One cam turns a piston's stroke into the opening and closing of three gripper jaws. Z = 0 is its shoulder, on the partition when closed; forward is positive.

- Behind: an 8 mm bore, 6.4 mm long, with a lip seal. The piston takes the cam's rear end, at Z -11.5, in an 8.05 mm socket; its M4 bolt reaches 6.6 mm in.
- Ahead: a greased chamber with three arms, 20 mm across and 10.8 mm wide, closed by a cover at Z 9.6. The cam moves 3.7 mm forward.
- Jaws at 0, 120 and 240°, guided from Z 1.8 up. Each has a head 6.42 mm wide on a 3.5 mm web, leaning 40° inward toward the front. Square from the axis at Z = 0, the head spans 4.0 to 6.2 mm and the web runs on to 8.9 mm.

Air pushes with 295 N and pulls with 264 N. Make 3,000 yearly.

The hooks must be accurate and wear slowly, so I take 42CrMo4 heat treated as bar, and nothing distorts after cutting. The blank is turned, the arms and hooks are milled on an indexing head, the shank is ground, and hard nickel goes on the hooks and the seal track.

The head is 5.4 mm high. After 3.7 mm of travel it still clears the cover by 0.5 mm. Its three arms are 19 mm across and 10 mm wide, inside the chamber all round.

Each arm has a sloping T-slot: a 6.8 mm pocket for the jaw's head and a 3.8 mm gap for its web. That leaves two hooks 2.62 mm thick for the 2.7 mm between head and outer face. Their toes are bevelled outside and flare apart to find the web at assembly.

The 7.95 mm shank has an undercut at the shoulder, so the grinding wheel can run out there. Its M4 thread is 7.5 mm deep.

CAD program (CadQuery, mm):

```python
"""Wedge cam. Z runs from the gripper's rear face, with the jaws closed."""

import math
import cadquery as cq

M4 = (4, 0.7)
DRILL_POINT = 140
COUNTERSINK = 0.3  # at the mouths of holes
LEAD_ANGLE = 30  # of ramps, to the way that a piece enters
LEAD_SLOPE = math.tan(math.radians(LEAD_ANGLE))
HOOK_PLAY = 0.08
SHANK_PLAY = 0.05
JAWS = 3
JAW_ANGLES = [k * 360 / JAWS for k in range(JAWS)]
WEDGE_ANGLE = 40  # from the axis
WEDGE_SIN, WEDGE_COS = math.sin(math.radians(WEDGE_ANGLE)), math.cos(math.radians(WEDGE_ANGLE))
ROD_D = 8
PARTITION_Z = 23.4
NECK_W = 6.5
WEB_W = 3.5
WEDGE_FLOOR, HOOK_INNER, HOOK_OUTER = 3.7, 6.2, 8.9
WEDGE_GAP = 0.3  # at the faces that carry nothing
CAM_D, CAM_ARM_W, CAM_H, CAM_CORNER, CAM_THROAT = 19, 10, 5.4, 1.8, 2.6
TOE_LEAD, TOE_FLARE_AT = 0.8, 4.5  # the hooks' toes are bevelled outside, and part from so far down the slope to find the jaw's web
SHANK_D = ROD_D - SHANK_PLAY
SHANK_L, SHANK_LEAD = 11.5, 0.5
UNDERCUT_D, UNDERCUT_W = 7.4, 1
SHANK_THREAD_DEPTH, SHANK_DRILL_DEPTH = 7.5, 8.7
SHANK_END_Z = PARTITION_Z - SHANK_L


def tap_drill(thread):
    return thread[0] - thread[1]


def point_length(d):
    return d / 2 / math.tan(math.radians(DRILL_POINT / 2))


def wedge_r(face, z):
    """Radius of a wedge face at height z, with the jaws closed."""
    return (face - (z - PARTITION_Z) * WEDGE_SIN) / WEDGE_COS


def wedge_band(inner, outer, z0, z1):
    """Corners (radius, height) of the strip between two wedge faces."""
    return [(wedge_r(inner, z0), z0), (wedge_r(outer, z0), z0), (wedge_r(outer, z1), z1), (wedge_r(inner, z1), z1)]


def flared(width, start, flare, end):
    """Corners of a slot along X that opens between flare and end."""
    side = [(end, width / 2 + (end - flare) * LEAD_SLOPE), (flare, width / 2), (start, width / 2)]
    return [*side, *[(x, -y) for x, y in side[::-1]]]


def turned(*points):
    """A solid of revolution about Z from (radius, height) points."""
    return cq.Workplane("XZ").polyline(points).close().revolve(360, (0, 0), (0, 1))


def tapped_hole(thread, thread_depth, drill_depth, mouth=COUNTERSINK):
    """What countersink, drill and tap take out below z = 0."""
    major, core = thread[0] / 2, tap_drill(thread) / 2
    return turned((0, 0), (major + mouth, 0), (major, -mouth), (major, -thread_depth), (core, -thread_depth), (core, -drill_depth), (0, -drill_depth - point_length(2 * core)))


def three_arms(d, width, height, corner, throat):
    """A disc cut back to three arms that point along the jaws."""

    def radius(edge):
        return math.hypot(edge.Center().x, edge.Center().y)

    arm = cq.Workplane("XY").box(d, width, height, centered=(False, True, False))
    arms = arm
    for angle in JAW_ANGLES[1:]:
        arms = arms.union(arm.rotate((0, 0, 0), (0, 0, 1), angle))
    arms = arms.intersect(cq.Workplane("XY").circle(d / 2).extrude(height))
    arms = arms.edges("|Z").filter(lambda e: radius(e) < 0.4 * d).fillet(throat)
    return arms.edges("|Z").filter(lambda e: abs(radius(e) - d / 2) < 0.01 and abs(e.Center().y) > 0.01).fillet(corner)


shank, top = SHANK_D / 2, PARTITION_Z + CAM_H
head = three_arms(CAM_D, CAM_ARM_W, CAM_H, CAM_CORNER, CAM_THROAT).translate((0, 0, PARTITION_Z))
rod = turned((0, SHANK_END_Z), (shank - SHANK_LEAD / 2, SHANK_END_Z), (shank, SHANK_END_Z + SHANK_LEAD), (shank, PARTITION_Z - UNDERCUT_W), (UNDERCUT_D / 2, PARTITION_Z - UNDERCUT_W), (UNDERCUT_D / 2, PARTITION_Z), (0, PARTITION_Z))
toe = CAM_D / 2 - TOE_LEAD * LEAD_SLOPE
bevelled = turned((0, PARTITION_Z), (toe, PARTITION_Z), (toe + CAM_H * LEAD_SLOPE, top), (0, top))
bolt_thread = tapped_hole(M4, SHANK_THREAD_DEPTH, SHANK_DRILL_DEPTH)
cam = (
    head.intersect(bevelled)
    .union(rod)
    .cut(bolt_thread.rotate((0, 0, 0), (1, 0, 0), 180).translate((0, 0, SHANK_END_Z)))
)

# Each arm: a sloping face, and a sloping T-slot with a flared neck that leaves two hooks
cutters = [
    cq.Workplane("XZ").polyline(wedge_band(inner, outer, PARTITION_Z, top)).close().extrude(width / 2, both=True)
    for inner, outer, width in ((HOOK_OUTER - HOOK_PLAY / 2, CAM_D, CAM_D), (WEDGE_FLOOR, HOOK_INNER + HOOK_PLAY / 2, NECK_W + WEDGE_GAP))
]
slope = cq.Plane(origin=(0, 0, PARTITION_Z), xDir=(WEDGE_SIN, 0, -WEDGE_COS), normal=(WEDGE_COS, 0, WEDGE_SIN))
cutters.append(
    cq.Workplane(slope)
    .workplane(offset=HOOK_INNER)
    .polyline(flared(WEB_W + WEDGE_GAP, -CAM_H, TOE_FLARE_AT, CAM_D / 2))
    .close()
    .extrude(HOOK_OUTER - HOOK_INNER)
)
for angle in JAW_ANGLES:
    for cutter in cutters:
        cam = cam.cut(cutter.rotate((0, 0, 0), (0, 0, 1), angle))

result = cam
```
